The last gear before a micro servo's output. It carries the highest load of any loose gear in the train. Z is from the top of the gear below, which shares its fixed Ø0.8 mm steel pin and ends in a pinion of Ø2.34.

1. Case roof at Z 4.85. Above Z 2.5 the room narrows to 1.75 mm on either side of the pin, across the line to the output.
2. Driver: 8 teeth, module 0.3, shift +0.3, tip Ø3.17, Z -0.2 to 1.85, backlash 0.02.
3. Output wheel: 20 teeth, module 0.3, shift -0.2, tip Ø6.32, Z 1.9 to 4.8, backlash 0.01.
4. Both lie at 4.2 mm centres, with a 20° pressure angle.
5. Torque is 22 mN·m stalled at 4.8 V, a quarter more at 6 V, in both directions.
6. Little play, greased, dry rooms.
7. Quantity: 200,000 a year.

At stall the pinion pushes the output wheel with 22 / 1.2 = 18 N, and at 6 V with 23 N. I estimate 42 MPa at its roots if one tooth carries all, and 53 MPa at 6 V. Damp nylon yields at about 45 MPa and would fail at 6 V, so this gear is moulded in acetal, which yields at about 65 MPa and swells less.

Centres and mates give 20 teeth on the wheel and 8 on the pinion. The wheel is 1.6 mm thick. The pinion is 3.15 mm long, to use the output wheel's whole face, and its 1.58 mm tip radius fits the narrow part of the room. The gear is 4.75 mm high in 4.85 mm.

The bore has 0.03 mm of play on the pin, as looseness so near the output is felt there. Under the pinion's roots 0.55 mm of material is left.

The gates sit in three wells in the wheel's underside, from 1.7 mm radius outward, clear of the pinion end that it runs on.

The model, in FreeCAD:

```python
"""Fourth gear. Its z = 0 is the wheel's underside, 0.05 mm above the brief's Z 0 at mid-play.

LOW_WHEEL_Z, WHEEL_Z, GEAR_FOOT and GEAR_TOP are heights above the case's bottom.
"""

import FreeCAD as App
import Part
from FreeCAD import Vector
from math import acos, cos, degrees, hypot, radians, sin, sqrt, tan

END_PLAY, RUN_PLAY = 0.05, 0.03  # at each end of a gear, and on its axle's diameter: precision moulding, with core pins lapped to size
STAGES = [
    (9, 22, 0.2, 0.4, 2.32, 4.64, 0.6, 0.04),
    (8, 32, 0.2, 0.5, 2.14, 6.6, 0.6, 0.03),
    (9, 33, 0.2, 0.4, 2.34, 6.8, 1, 0.02),
    (8, 20, 0.3, 0.3, 3.17, 6.3, 1.6, 0.02),
    (8, 20, 0.3, 0.2, 3.15, 6.32, 2.9, 0.01),
]
PINION_TEETH, WHEEL_TEETH, MODULE, SHIFT, PINION_TIP_D, WHEEL_TIP_D, FACE, BACKLASH = zip(*STAGES)
CENTRES = [module * (pinion + wheel) / 2 for pinion, wheel, module, *_ in STAGES]
PRESSURE_ANGLE = 20
TIP_CLEARANCE = 0.25  # in modules
GATES, GATE_INSET, GATE_WELL_D, GATE_WELL = 3, 1.1, 0.7, 0.2  # wells for the gate stubs, so far inside each wheel's tips
LOW_WHEEL_Z, WHEEL_GAP = 11.75, 0.25
WHEEL_Z = [LOW_WHEEL_Z + FACE[1] + WHEEL_GAP] + [LOW_WHEEL_Z + sum(FACE[1:n]) + (n - 1) * WHEEL_GAP for n in range(1, len(STAGES))]
GEAR_FOOT = [LOW_WHEEL_Z, *WHEEL_Z[1:4]]
GEAR_TOP = [WHEEL_Z[0] + FACE[0], WHEEL_Z[3] - END_PLAY, WHEEL_Z[4] - END_PLAY, WHEEL_Z[4] + FACE[4]]
PIN_D = 0.8
PIN_CHAMFER = 0.1


def polar(radius, angle):
    return Vector(radius * cos(radians(angle)), radius * sin(radians(angle)), 0)


def half_tooth(stage, teeth, shift, r):
    """Half the angle that an involute tooth fills at radius r."""
    pitch_r, pressure = teeth * MODULE[stage] / 2, radians(PRESSURE_ANGLE)
    thickness = MODULE[stage] * (radians(90) + 2 * shift * tan(pressure)) - BACKLASH[stage] / 2
    roll = acos(pitch_r * cos(pressure) / r)
    return degrees(thickness / (2 * pitch_r) + tan(pressure) - pressure - tan(roll) + roll)


def tooth_plan(stage, teeth, shift, tip_r, mate_teeth, mate_r):
    """Involute spur gear with one tooth on +X; under the working flank it follows the path of the mate's tip, and ends in a round root."""
    centres, pressure, step, ratio = CENTRES[stage], radians(PRESSURE_ANGLE), 360 / teeth, mate_teeth / teeth
    base_r = teeth * MODULE[stage] / 2 * cos(pressure)
    start_r = hypot(base_r, centres * sin(pressure) - sqrt(mate_r ** 2 - (base_r * ratio) ** 2))
    deep_r = centres - mate_r
    root_r = deep_r - TIP_CLEARANCE * MODULE[stage]

    def root_point(share):
        r = deep_r + share * (start_r - deep_r)
        here, there = (acos((centres ** 2 + a ** 2 - b ** 2) / (2 * centres * a)) for a, b in ((r, mate_r), (mate_r, r)))
        swept = degrees(abs(here - there * ratio) + BACKLASH[stage] / (2 * r)) + ratio * half_tooth(stage, mate_teeth, -shift, mate_r)
        return r, step / 2 - swept

    flank = [start_r + (tip_r - start_r) * (n / 4) ** 2 for n in range(5)]
    points = [root_point(0.3), root_point(0.6), *[(r, half_tooth(stage, teeth, shift, r)) for r in flank]]
    (foot_r, foot), (_, land) = points[0], points[-1]
    arcs = []
    for at in (k * step for k in range(teeth)):
        for side, n in ((side, n) for side in (-1, 1) for n in (0, 2, 4)):
            arcs.append(Part.Arc(*[polar(r, at + side * angle) for r, angle in points[n:n + 3]]))
        arcs.append(Part.Arc(*[polar(tip_r, at + side * land) for side in (-1, 0, 1)]))
        arcs.append(Part.Arc(polar(foot_r, at + foot), polar(root_r, at + step / 2), polar(foot_r, at + step - foot)))
    edges = Part.sortEdges([arc.toShape() for arc in arcs])[0]
    return Part.Face(Part.Wire(edges))


def wheel_plan(stage):
    return tooth_plan(stage, WHEEL_TEETH[stage], -SHIFT[stage], WHEEL_TIP_D[stage] / 2, PINION_TEETH[stage], PINION_TIP_D[stage] / 2)


def pinion_plan(stage):
    return tooth_plan(stage, PINION_TEETH[stage], SHIFT[stage], PINION_TIP_D[stage] / 2, WHEEL_TEETH[stage], WHEEL_TIP_D[stage] / 2)


def gate_spots(stage):
    """Where a wheel is gated: in a ring outside the face that it runs on."""
    return [polar(WHEEL_TIP_D[stage] / 2 - GATE_INSET, 360 * k / GATES) for k in range(GATES)]


def rims(part, z, radius):
    """The circular edges of that radius round the Z axis at height z."""
    circles = [e for e in part.Edges if isinstance(e.Curve, Part.Circle)]
    return [e for e in circles if abs(e.Curve.Radius - radius) < 0.01 and (e.Curve.Center - Vector(0, 0, z)).Length < 0.001]


stage = 3
bore_d = PIN_D + RUN_PLAY
height = GEAR_TOP[stage] - GEAR_FOOT[stage]

wheel = wheel_plan(stage).extrude(Vector(0, 0, FACE[stage]))
pinion = pinion_plan(stage + 1).extrude(Vector(0, 0, height - FACE[stage]))
gear = wheel.fuse(pinion.translated(Vector(0, 0, FACE[stage]))).removeSplitter()
for spot in gate_spots(stage):
    gear = gear.cut(Part.makeCylinder(GATE_WELL_D / 2, GATE_WELL, spot))
gear = gear.cut(Part.makeCylinder(bore_d / 2, height))
gear = gear.makeChamfer(PIN_CHAMFER, rims(gear, 0, bore_d / 2))

result = gear
Part.show(result)
```
